- Brings finished discs out of a desktop disc loader into a tub, by gravity only. Discs are 120 across, up to 1.5 thick, 16 g, recorded side down, and must not be scratched.
- Datum: x forward from the stack's axis, z up from the desk, y from the middle.
- Discs arrive on a guide tipped 24°, whose sliding face ends at x 47, z 79.
- They leave through an opening 134 wide with its top at z 72. Below the discs' way this piece must close the opening, down to z 43.
- The tub's near edge is at x 88, its rim at z 47.
- The case's floor is at z 45.5. Two 2.9 tapping screws come up through it at (62, ±40).
- The floor ends at the case's front wall, x 72 to 74.5. This piece passes through a notch in that wall, 130 wide, open at the top and down to z 54.
- Dry office; 3,000 a year.

To keep the recorded side off the plastic, the face is a shallow V. Its flanks rise from the middle at 3.7°, so at the rim they stand 60 × tan 3.7° = 3.9 mm higher and the disc rides on its edge. Low rails outside |y| 62.5 keep it straight.

The flanks meet in the middle for the sake of the disc's tail. With a flat 76 mm wide between steeper flanks, the disc's last 60 − √(60² − 38²) = 14 mm would be narrower than the flat, and there the recorded side would drag over the lip.

The slope is 22°, a little flatter than the guide, so a disc steps down onto the chute and doesn't catch its edge. Discs slide as long as friction stays below tan 22° = 0.40; that is the margin to test. The lip is at x 79, z 62, which leaves the rim about 4 mm of headroom in the opening and 15 mm of drop to the tub's rim.

It is one ABS moulding, drawn straight up. The trough is 2.2 mm thick measured upright, 2.0 mm square to its face, and an apron below the lip closes the opening. Two 6 mm bosses reach down to the floor for the screws.

The part in CadQuery (millimetres):

```python
"""Exit chute."""

from math import radians, tan
import cadquery as cq

WALL = 2.5
THIN = 2.0
LEAST_DRAFT = 0.6
SHUT_OFF = 3  # the lean of an edge along which a mould's halves shut on each other
THIN_R = THIN / 2
BOSS_D = 6.0
PILOT_D = 2.3
LEAD_IN = 0.4
SIDES = (1, -1)
HALF_W = 97.5
BASE_Z = 43
FLOOR_Z = BASE_Z + WALL
EXIT_Z = 72
GUIDE_Z = 97
LIP_X = 79
LIP_Z = 62
CHUTE_X = 50
CHUTE_HALF = 65
CHUTE_T = 2.2
CHUTE_FLANK, CHUTE_RAIL = 3.7, (62.5, 2.8)  # a shallow V without a flat, on which the disc rides by its rim until its tail has left
CHUTE_SLOPE = 22  # flatter than the tipped guide, so that the disc steps down onto it
CHUTE_SCREWS = [(62, s * 40) for s in SIDES]


def slope(angle):
    return tan(radians(angle))


def post(at, root, tip, d, draft=LEAST_DRAFT):
    """A round upright boss or core pin: d across at its tip, growing toward its root."""
    length = abs(root - tip)
    return cq.Workplane(obj=cq.Solid.makeCone(
        d / 2 + length * slope(draft), d / 2, length,
        cq.Vector(*at, root), cq.Vector(0, 0, 1 if tip > root else -1)))


def pilot(at, mouth, end):
    """A deep hole for a tapping screw, narrowing inward."""
    hole = post(at, mouth, end, PILOT_D + 0.1 - 2 * abs(end - mouth) * slope(LEAST_DRAFT))
    return hole.union(post(at, mouth, mouth + (LEAD_IN if end > mouth else -LEAD_IN), PILOT_D, 45))


def rib(x0, x1, y0, y1, root, tip, draft=LEAST_DRAFT):
    """An upright rib or pocket with these sizes at its tip, growing toward its root."""
    more = abs(root - tip) * slope(draft)
    return (
        cq.Workplane("XY", origin=((x0 + x1) / 2, (y0 + y1) / 2, tip))
        .rect(x1 - x0, y1 - y0)
        .workplane(offset=root - tip)
        .rect(x1 - x0 + 2 * more, y1 - y0 + 2 * more)
        .loft(ruled=True)
    )


def ramp_z(x, y=0):
    """Height of the chute's face."""
    return LIP_Z + (LIP_X - x) * slope(CHUTE_SLOPE) + abs(y) * slope(CHUTE_FLANK)


def sloped(lift, thick, half=CHUTE_HALF + 1, beyond=1):
    """A band along the chute, its top lift above the chute's face."""
    front, length = LIP_X + beyond, LIP_X - CHUTE_X + 2 * beyond
    top = [(y, ramp_z(front, y) + lift) for y in (-half, 0, half)]
    points = [*top, *((y, z - thick) for y, z in top[::-1])]
    profile = cq.Wire.makePolygon([cq.Vector(front, y, z) for y, z in points], close=True)
    return cq.Workplane(obj=cq.Solid.extrudeLinear(
        profile, [], cq.Vector(-length, 0, length * slope(CHUTE_SLOPE))))


APRON_Z, APRON_BACK_X = BASE_Z + 0.3, LIP_X - WALL  # its back at the lip's height


def behind_apron():
    top = EXIT_Z + 20
    return rib(CHUTE_X - 20, APRON_BACK_X - (top - LIP_Z) * slope(SHUT_OFF), -HALF_W, HALF_W, BASE_Z - 20, top, SHUT_OFF)


def make_exit_chute():
    rail_y, rail_h = CHUTE_RAIL
    chute = (
        cq.Workplane("XY", origin=(CHUTE_X, 0, APRON_Z))
        .box(LIP_X + 1 - CHUTE_X, 2 * CHUTE_HALF, GUIDE_Z - APRON_Z, centered=(False, True, False))
        .cut(behind_apron())
    )
    for at in CHUTE_SCREWS:
        chute = chute.union(post(at, GUIDE_Z, FLOOR_Z, BOSS_D))
    chute = chute.cut(sloped(39, 40))

    rails = sloped(rail_h, rail_h + 1).cut(cq.Workplane("XY").box(2 * GUIDE_Z, 2 * rail_y, 2 * GUIDE_Z))
    chute = chute.union(sloped(0, CHUTE_T)).union(rails)

    # the corner between the apron's back and the underside of the chute
    chute = chute.edges(cq.selectors.BoxSelector(
        (APRON_BACK_X - 1, -CHUTE_HALF, LIP_Z), (APRON_BACK_X + 1, CHUTE_HALF, LIP_Z + 2)
    )).fillet(THIN_R)

    chute = chute.intersect(
        rib(CHUTE_X + 0.6, LIP_X - 0.3, -CHUTE_HALF + 0.6, CHUTE_HALF - 0.6, BASE_Z, EXIT_Z + 12))
    for at in CHUTE_SCREWS:
        chute = chute.cut(pilot(at, FLOOR_Z, ramp_z(*at) - 3))
    return chute


result = make_exit_chute()
```
